The servo motors of a wafer robot have shafts too short for their belt pulleys. We need an extension that carries the pulley and ends in a bearing of its own: three to a robot, 1200 a year.

The motor hangs shaft down; measure downward from its face.

- Motor: pilot 2 mm long; shaft 6 mm across, ending at 14 mm, with a flat 0.5 deep from 4 mm to its end.
- Pulley, bought: bore 8 mm, from 16.5 to 36.7 mm, with an M4 set screw at 20.5 mm. The belt's middle is at 30.5 mm.
- Bearing 607: 7 x 19 x 6 mm, from 38.5 to 44.5 mm. Its outer ring slides in the bracket, so the inner one must sit tight.
- Base plate: at 51 mm.

For a belt change, motor, extension, pulley and bearing come out together through a 24 mm opening. Torque peaks at 0.36 N m, speed at 3600 rpm. The air is clean, and nothing may rust or flake.

One turned piece does the three jobs: coupling, pulley seat and bearing journal. I choose stainless 303, which cuts freely and needs no plating that could flake.

It is 42.5 mm long and steps down from the motor, so pulley and bearing both go on from the free end. The head is 14 mm across, with a reamed 6 mm bore, 12 deep. That leaves a wall of 4 mm, enough for an M4 set screw 4 mm long on the motor shaft's flat. The head starts 2.5 mm below the motor's face and clears the pilot by 0.5 mm.

The stem is 7.99 mm for the pulley's 8 mm bore. A flat 0.5 deep takes the pulley's screw, so the screw's burr can't jam the pulley. There the peak torque gives 16 x 360 / (π x 7.5³) = 4.3 MPa, which is little.

The journal is 7.006 mm, a light press for the bearing's inner ring, and its shoulder stops that ring 1.8 mm short of the pulley.

The model, in CadQuery:

```python
"""Drive shaft. It lengthens the motor's shaft to one floating bearing. Motor, shaft, pulley and bearing lift out as one, which frees the belt.

The model stands on its free end, 45 mm below the motor's face, and z runs up toward the motor."""

import cadquery as cq

BEARINGS = {"607": (7, 19, 6), "608": (8, 22, 7), "7000": (10, 26, 8), "71801": (12, 21, 5), "6806": (30, 42, 7), "6808": (40, 52, 7), "71813": (65, 85, 10),
            "9008": (90, 106, 8)}
DRIVE_PRESS = 0.006
CLOSE_SLIP = 0.01
DRIVE_Z = 32.5  # middle of the belt; this and DRIVE_SHAFT_Z, the free end, are heights above the base plate's underside, 63 mm below the motor's face
MOTOR_SHAFT_D = 6
DRIVE_SHAFT_D, DRIVE_HEAD_D, DRIVE_STEM_L, DRIVE_SHAFT_L, DRIVE_SCREW_H = 8, 14, 29, 42.5, 35
DRIVE_SHAFT_Z, DRIVE_JOURNAL_L, DRIVE_BORE_L = 18, 6.5, 12
PINION_SCREW_H = 10
PINION_FLAT = 5
FLAT_DEPTH = 0.5
PINION_FLAT_Z = DRIVE_Z + PINION_SCREW_H - DRIVE_SHAFT_Z


def profile(*corners):
    """Half the section of a turned piece, from (diameter, z) corners."""
    return cq.Workplane("XZ").polyline([(d / 2, z) for d, z in corners]).close()


def flat(r, z, height):
    """A milled flat, r from the axis."""
    return cq.Workplane("XY").box(5, 30, height, centered=(False, True, True)).translate((r, 0, z))


journal, stem = BEARINGS["607"][0] + DRIVE_PRESS, DRIVE_SHAFT_D - CLOSE_SLIP
shaft = (
    profile((0, 0), (journal - 1, 0), (journal, 0.5), (journal, DRIVE_JOURNAL_L), (stem, DRIVE_JOURNAL_L), (stem, DRIVE_STEM_L), (DRIVE_HEAD_D, DRIVE_STEM_L),
            (DRIVE_HEAD_D, DRIVE_SHAFT_L), (0, DRIVE_SHAFT_L))
    .revolve(360, (0, 0, 0), (0, 1, 0))
    .faces(">Z").workplane().hole(MOTOR_SHAFT_D, DRIVE_BORE_L)
)
screw_hole = cq.Workplane("YZ", origin=(DRIVE_HEAD_D / 2, 0, DRIVE_SCREW_H)).circle(4 / 2).extrude(-5)
shaft = shaft.cut(screw_hole).cut(flat(DRIVE_SHAFT_D / 2 - FLAT_DEPTH, PINION_FLAT_Z, PINION_FLAT))

result = shaft
```
